At O, a changeover switch is locked by pulling this slide up 15 mm from behind the handle and hanging one to three padlocks in it, with shackles of 5 to 8 mm. Heights are above the handle axis, depths behind the hub's front face.

- Room: 16 mm between hub and handle, in an opening 30.4 mm wide. Pushed in, it stays under 25.8 mm high and, below the axis, within 21 mm radius. A 16 mm square block on the handle surrounds the shaft and ends 4.4 mm short of the hub. Ribs beside it, equally deep, reach 12.2 mm to each side, from 13.5 mm below the axis to 8 mm above.
- Hub guide, standing 4.4 mm out from the hub's front face: 16 mm wide, from 17.5 mm below the axis to 10.5 mm above. Over it, the springs' stops reach 12.4 mm to each side and up to 12.5 mm height. The hub slot runs on through both.
- Hub slot: 12.4 mm wide, from 6.3 to 24.3 mm high, 4.5 mm deep.
- Fixed gate behind it: 12.4 mm wide, from 12 mm height upward, 5 to 15 mm deep. Pushed in, the slide must turn freely inside 12 mm radius there.
- Shackles pass parallel to the shaft. The handle's edge is at 25.8 mm, the hub's rim at 28 mm radius, its pointer at 30.2 mm.
- Return springs, 4.2 mm thick, push down from the hub at 10.5 mm height, 10.4 mm to each side, and are 24 mm long with the slide pushed in, 27 mm free.

The lock must withstand 15 N m at the handle. 10,000 a year.

One piece must be pull, hasp and bolt, so it is moulded in glass-filled polyamide.

The window is about 25 mm wide and 10 mm high. Pulled out, it stands from 26.3 to about 36 mm above the axis. That admits 8 mm shackles at the sides, but only 6 mm over the hub's pointer, so the wish for three 8 mm shackles is partly missed. A 40 mm wide head gives the fingers a hold, and feet 13.5 mm below the axis take the springs.

The bolt is 12 x 2.6 mm and reaches 14 mm back, 9 mm of it into the gate. Pushed in, its corners lie 10.9 mm from the axis and turn freely.

A 5 mm shackle lets the slide fall back to about 9.5 mm out. The bolt's middle is then at 17.3 mm, and 15 N m makes 870 N. Acting 5 mm from the hub's slot, this bends the 12 mm width to about 70 N/mm²; to be tested.

The model, in CadQuery:

```python
"""Padlock slide. Pulled out, its window takes three shackles: to 8 at the sides, to 6 over the pointer.

Drawn pushed in: y runs up from the handle axis, z forward from the switch's mounting plate. The hub's front face is at z = 146.
"""

import cadquery as cq

DRAFT = 0.5
PLAY = 0.2
NOSE = 131
HUB_Z = NOSE + 0.5
HUB_TOP = 146
NECK_R = 23.3
BOSS = 16
SLIDE_W = 30
SLIDE_T = 4
SLIDE_FOOT = -13.5
SLIDE_SPRING_X = 10.4
BOLT_W = 12
BOLT_T = 2.6
BOLT_Y = 6.5
HASP_Y = 11.3
GRIP_Z = 162
GRIP_SLANT = -4.4
GUIDE_TOP = HUB_TOP + SLIDE_T + 0.4
SEAL_NOTCH, SEAL_Z = (10.3, 12.5), HUB_TOP + 6.5


def patch(x0, x1, y0, y1, z1):
    """A block by its sides, from HUB_TOP to z1, narrowing by the draft."""
    return (
        cq.Workplane("XY", origin=((x0 + x1) / 2, (y0 + y1) / 2, HUB_TOP))
        .rect(abs(x1 - x0), abs(y1 - y0))
        .extrude(z1 - HUB_TOP, taper=DRAFT)
    )


def hasp_room():
    """The room behind the cross bar, on both sides of the bolt's root."""
    room = patch(BOLT_W / 2, SLIDE_SPRING_X + 2.2, BOLT_Y, HASP_Y + 1, GUIDE_TOP + PLAY)
    return room.mirror("YZ", union=True)


half, top, arm = SLIDE_W / 2, NECK_R - 0.1, SLIDE_SPRING_X + 2.2
boss = BOSS / 2 + PLAY
toe = SLIDE_FOOT - 2.4

# feet for the springs, and the bolt's root
foot = (
    cq.Workplane("XY", origin=(0, 0, HUB_TOP))
    .polyline([(boss, toe), (half - 2.2, toe), (half, SLIDE_FOOT), (boss, SLIDE_FOOT)])
    .close()
    .extrude(SLIDE_T, taper=DRAFT)
)
leg = (
    cq.Workplane("XY", origin=(0, 0, HUB_TOP))
    .polyline([(arm, toe), (half - 2.2, toe), (half, SLIDE_FOOT), (half, 0), (arm, 0)])
    .close()
    .extrude(SLIDE_T, taper=DRAFT)
)
feet = foot.union(leg).mirror("YZ", union=True)
root = patch(-BOLT_W / 2, BOLT_W / 2, BOLT_Y, HASP_Y, HUB_TOP + SLIDE_T)

# head
grip = cq.Sketch().rect(40, 2, angle=GRIP_SLANT).vertices().fillet(0.8)
head = (
    cq.Workplane("XY", origin=(0, top - 1, HUB_TOP))
    .placeSketch(grip)
    .extrude(GRIP_Z - PLAY - HUB_TOP, taper=DRAFT)
)
for s in (-1, 1):
    head = head.union(patch(s * arm, s * half, SLIDE_FOOT, top - 0.8 - s, GRIP_Z - PLAY))
head = head.union(patch(-half, half, boss, HASP_Y, GRIP_Z - PLAY))

slide = head.union(feet).union(root).cut(hasp_room())

# bolt
slide = slide.union(patch(-BOLT_W / 2, BOLT_W / 2, BOLT_Y, BOLT_Y + BOLT_T, HUB_Z + 0.5))

# notch for a seal
slide = slide.cut(patch(*SEAL_NOTCH, top - 4, top + 2, SEAL_Z))

result = slide
```
